Five wires leave a small servo through its end wall, and a tug on them must not reach the solder joints inside. We need the piece that guides and holds them there, 100,000 a year.

The wires are 0.8 mm each, side by side at 0.85 pitch. The wall is 1.3 mm thick. Its opening is 5.7 wide and 1.9 high, split between two shells that close on the piece from above and below as the case is screwed together. Measured from the middle of the opening, the case floor is 3.6 mm down. Outside, the lead runs through a slot 10 mm wide in the car's bay and gets bent about in use. Dust should stay out. The piece goes onto the wires before they are soldered.

The closing shells can do the gripping if the piece is soft, so it is moulded in thermoplastic elastomer. Its body is 5.7 x 2.3 mm in an opening 1.9 mm high: the shells squeeze it by 0.4 mm. The slot for the ribbon is 0.9 mm high, so the first 0.1 mm takes up the clearance on the wires and the rest grips them.

Two flanges, 6.8 x 3.4 mm and 0.8 mm thick, stand astride the wall with 0.1 mm to spare. They stop the piece being pulled out or pushed in, and they cover the joint against dust. Outside the wall it runs on for 4.6 mm, slightly tapered, so the wires do not bend sharply at the case's edge.

One flat slot takes all five wires. It is formed by a single core blade, simpler than five thin pins, and lets the ribbon be threaded in one go.

CAD program (CadQuery, mm):

```python
"""Cable outlet."""

import cadquery as cq

WALL = 1.3
FIT = 0.05
WIRE_PITCH = 0.85
WIRE_COLOURS = "black", "red", "white", "#f0a818", "#6b3418"
OUTLET_WIDE = 5.7
OUTLET_HIGH = 2.3
OUTLET_LONG = 4.6
OUTLET_FLANGE, OUTLET_RIM = 0.8, 0.55


def make_cable_outlet():
    """The origin is where the lead leaves the end wall; the two flanges stand astride that wall. It is drawn unsqueezed."""
    inner = -WALL - 2 * FIT
    root = rounded_rect(OUTLET_WIDE, OUTLET_HIGH, 0.3)
    tip = rounded_rect(OUTLET_WIDE - 0.15, OUTLET_HIGH - 0.15, 0.3)
    rim = rounded_rect(OUTLET_WIDE + 2 * OUTLET_RIM, OUTLET_HIGH + 2 * OUTLET_RIM, 0.5)

    sleeve = (
        cq.Workplane("YZ")
        .placeSketch(root, tip.moved(cq.Location(cq.Vector(0, 0, OUTLET_LONG))))
        .loft(ruled=True)
    )
    neck = cq.Workplane("YZ").placeSketch(root).extrude(inner)
    outer_flange = cq.Workplane("YZ").placeSketch(rim).extrude(OUTLET_FLANGE)
    inner_flange = outer_flange.translate((inner - OUTLET_FLANGE, 0, 0))

    return (
        sleeve.union(neck)
        .union(outer_flange)
        .union(inner_flange)
        .cut(wire_slot(inner - OUTLET_FLANGE, OUTLET_LONG))
    )


def rounded_rect(wide, high, radius):
    return cq.Sketch().rect(wide, high).vertices().fillet(radius).reset()


def wire_slot(start, end):
    return (
        cq.Workplane("YZ", origin=(start, 0, 0))
        .slot2D(len(WIRE_COLOURS) * WIRE_PITCH + FIT, WIRE_PITCH + FIT)
        .extrude(end - start)
    )


result = make_cable_outlet()
```
